- Wheel of the worm drive that turns a robot hand's thumb about its base.
- Worm: steel, module 0.6, single thread, 7.2 mm pitch diameter, 18.6 mm from the wheel's axis. Ratio 50:1.
- Movement: 64° between solid stops, at up to 39°/s.
- Torque: 1.97 N m from the thumb's press, also held at rest.
- Spindle: hollow, 10 mm diameter with a flat 4.4 mm from its axis. It ends 2.1 mm beyond the worm's plane. Seen from that end, the worm stands 79° anticlockwise from the middle of the flat at one stop, and 143° at the other.
- Bearing: on the other side, its inner ring faces the wheel 4.8 mm from the worm's plane. That ring is 13.95 mm across, and the wheel must hold it in place.
- Greased for life, indoors.
- 1,000 a year.

The worm is steel and slides on its wheel, so the wheel is phosphor bronze. A 50-tooth wheel of module 0.6 has a pitch diameter of 30 mm. Only 64° of it is ever used, so I mill a sector with 14 teeth, about 101°, from plate. It stays in full mesh at both stops, and the missing part leaves room in the hand.

The teeth are hobbed with a throat, so that they wrap round the worm and touch it along a line. The thumb puts 1.97 N m / 15 mm = 131 N on them. If one tooth, 4.2 mm wide, took it all, its root would see about 130 MPa.

A hub of 13.6 mm diameter reaches back to the bearing and backs its inner ring without touching the outer one. The bore is broached with a flat and pressed on, 0.04 mm tight, so the flat carries the torque without play.

CAD program (CadQuery, mm):

```python
"""Turn wheel."""

import math
import cadquery as cq

PRESS = -0.02
WHEEL_SEAT_D = 10.0
WHEEL_SEAT_FLAT = 4.4
TURN_BOSS_BACK = 10.0
TURN_WHEEL_Y = 14.8
WORM_MODULE = 0.6
WORM_PITCH_D = 7.2
# a sector of a wheel with so many teeth
TURN_WHEEL_TEETH = 50
TURN_WHEEL_WIDTH = 4.2
TURN_WHEEL_SPAN = (61.2, 162)
TURN_WHEEL_HUB = 6.8
WHEEL_ADDENDUM = 0.82  # long, so that the teeth keep their height at the sides of the throat
BACKLASH = 0.02


def polar(radius, angle):
    return radius * math.cos(math.radians(angle)), radius * math.sin(math.radians(angle))


def teeth(module, count, z, turn, lift, addendum):
    """The outline at z of an involute wheel of 20 degrees, with a tooth on +x; lift: how much less deep the hob goes."""
    pitch, pressure = module * count / 2, math.radians(20)
    base, root, tip = pitch * math.cos(pressure), pitch - 1.25 * module + lift, pitch + addendum

    def involute(r):
        angle = math.acos(min(base / r, 1))
        return math.tan(angle) - angle

    def half(r):
        thickness = math.pi * module / 2 + 2 * lift * math.tan(pressure) - BACKLASH
        return math.degrees(thickness / (2 * pitch) + involute(pitch) - involute(r))

    foot = max(base, root + 0.25 * module)
    radii = (root, foot, (foot + tip) / 2, tip)
    path = cq.Workplane("XY", origin=(0, 0, z))
    for k in range(count):
        a = turn + 360 * k / count
        up, down = ([polar(r, a + s * half(r)) for r in radii] for s in (-1, 1))
        path = path.lineTo(*up[0]) if k else path.moveTo(*up[0])
        path = (
            path.lineTo(*up[1])
            .threePointArc(up[2], up[3])
            .lineTo(*down[3])
            .threePointArc(down[2], down[1])
            .lineTo(*down[0])
        )
    return path.close().val()


def broached(d, flat, fit=PRESS):
    """The bore that is pressed on a seat with a flat; a turned seat takes twice the fit of a ground one."""
    return d + fit, flat + fit / 2


def throat(z):
    """How far the worm's thread falls back from a wheel, z beside its middle."""
    return math.hypot(WORM_PITCH_D / 2, z) - WORM_PITCH_D / 2


def twist(z):
    return math.degrees(math.atan2(2 * z, WORM_PITCH_D)) / TURN_WHEEL_TEETH


BORE_D, BORE_FLAT = broached(WHEEL_SEAT_D, WHEEL_SEAT_FLAT, 2 * PRESS)
TURN_HUB_END = TURN_BOSS_BACK - TURN_WHEEL_Y

# throated: the teeth wrap round the worm and touch it along a line
rim = cq.Workplane(
    obj=cq.Solid.makeLoft(
        [
            teeth(WORM_MODULE, TURN_WHEEL_TEETH, z, twist(z), throat(z), WHEEL_ADDENDUM)
            for z in (-TURN_WHEEL_WIDTH / 2, 0, TURN_WHEEL_WIDTH / 2)
        ]
    )
)

# the hub and the toothed sector, in plan view
start, end = TURN_WHEEL_SPAN
middle = (start + end) / 2
reach = WORM_MODULE * TURN_WHEEL_TEETH / 2 + WHEEL_ADDENDUM + 1
sector = (
    cq.Workplane("XY", origin=(0, 0, -3))
    .moveTo(*polar(TURN_WHEEL_HUB, start))
    .lineTo(*polar(reach, start))
    .threePointArc(polar(reach, middle), polar(reach, end))
    .lineTo(*polar(TURN_WHEEL_HUB, end))
    .threePointArc(polar(TURN_WHEEL_HUB, middle + 180), polar(TURN_WHEEL_HUB, start))
    .close()
    .extrude(6)
)

hub = cq.Workplane("XY").circle(TURN_WHEEL_HUB).extrude(TURN_HUB_END)

# a round with one flat, toward +x
half_flat = math.sqrt((BORE_D / 2) ** 2 - BORE_FLAT**2)
bore = (
    cq.Workplane("XY", origin=(0, 0, -6))
    .moveTo(BORE_FLAT, half_flat)
    .threePointArc((-BORE_D / 2, 0), (BORE_FLAT, -half_flat))
    .close()
    .extrude(12)
)

result = rim.intersect(sector).union(hub).cut(bore)
```
